- Output shaft of a small gearbox. The same shaft drives both wheels and both side brushes of a robot vacuum cleaner: 240,000 a year.
- Datum: the motor's face, z toward the wheel.
- Runs in two sintered bushes, bore 5 mm: z -3 to 2, closed behind, and z 14 to 19.
- Nylon gear, z 8 to 13.85, bore 5.32 mm, chamfered to 5.72 mm at z 8; it goes on from the wheel's end and must not slip or wander.
- The next gear's rim passes 3.18 mm from the shaft's axis, z 3 to 7.2, with 0.15 mm of end play each way.
- Wheel or brush hub in plastic: square socket, z 21.7 to 28.5, 4.16 mm at its mouth and 3.99 mm at its end, then a 1.6 mm web with a 2.7 mm hole. It must come off for cleaning.
- Wheel load 37.5 N at z 26.5; peak torque 0.5 N m.
- Wet hair and floor dirt reach the outer end.

Dirt and damp at the open end call for stainless steel, and grade 303 cuts freely on an automatic lathe. One turned shape with a milled end serves all four drives.

The journals are 4.96 mm, 0.04 mm under the bush's bore. Over the outer bush the wheel's load bends the shaft by 37.5 x 10 = 375 N mm, or 31 MPa.

A shoulder ends at z 8 to stop the gear, which is pressed over a knurl of 5.4 mm. Beside the next gear's rim the shoulder is 5.8 mm. That size alone would hardly stop the gear: its bore is 5.72 mm wide at z 8, so the two would meet on a ring only 0.04 mm wide, and the nylon would give way. The shoulder therefore widens to a 7 mm collar from z 7.7 to 8; the ring is 0.64 mm wide, and the next gear clears the collar by 0.2 mm with all end play taken up. Shoulder and gear also hold the shaft between its bushes, with 0.15 mm at each end, so no clip is needed. Both ends are chamfered by 0.3 mm.

The outer 7 mm are milled to a 4 mm square. At 0.5 N m it sees about 40 MPa in torsion, and a plastic hub gets flat faces to push on. The socket grips it only over the last 0.3 mm, by less than 0.01 mm, so the hub still pulls off. An M2.5 thread, 6 mm deep, takes the screw that holds the hub.

The part in CadQuery (millimetres):

```python
"""Axle. The gear sits on a knurl (drawn smooth, at the size over its ridges), against the shoulder; the two locate the axle between its bushes. Wheel or brush sits on the square."""

import cadquery as cq

CASE_FLOOR = 2
HIGH_FACE = (8, 12.6)
END_PLAY = 0.15
AXLE_D, AXLE_START, AXLE_END, SEAT_D, SEAT, SQUARE, SQUARE_START = 4.96, -2.8, 28.5, 5.4, (HIGH_FACE[0], 13.6), 4, 21.5
SHOULDER_D, SHOULDER_START = 5.8, CASE_FLOOR + END_PLAY
STOP_D, STOP_START = 7, SEAT[0] - 0.3  # the shoulder's collar: wider than the chamfer in the gear's bore, and clear of the next gear's rim
AXLE_TAP = 2.5
AXLE_TAP_DEPTH = 6
AXLE_DRILL = 2.05
AXLE_DRILL_DEPTH = 8
AXLE_CHAMFER = 0.3


r, knurl, shoulder, stop, c = AXLE_D / 2, SEAT_D / 2, SHOULDER_D / 2, STOP_D / 2, AXLE_CHAMFER
middle = (r, SHOULDER_START), (shoulder, SHOULDER_START), (shoulder, STOP_START), (stop, STOP_START), (stop, SEAT[0]), (knurl, SEAT[0]), (knurl, SEAT[1] - c), (r, SEAT[1])
axle = (
    cq.Workplane("XZ")
    .polyline([(0, AXLE_START), (r - c, AXLE_START), (r, AXLE_START + c), *middle, (r, AXLE_END - c), (r - c, AXLE_END), (0, AXLE_END)])
    .close()
    .revolve(360, (0, 0, 0), (0, 1, 0))
)
around_square = (
    cq.Workplane("XY")
    .workplane(offset=SQUARE_START)
    .circle(AXLE_D)
    .rect(SQUARE, SQUARE)
    .extrude(AXLE_END - SQUARE_START)
)

result = (
    axle.cut(around_square)
    .faces(">Z").workplane(origin=(0, 0, AXLE_END))
    .hole(AXLE_TAP, AXLE_TAP_DEPTH)
    .faces(">Z").workplane(origin=(0, 0, AXLE_END))
    .hole(AXLE_DRILL, AXLE_DRILL_DEPTH)
)
```
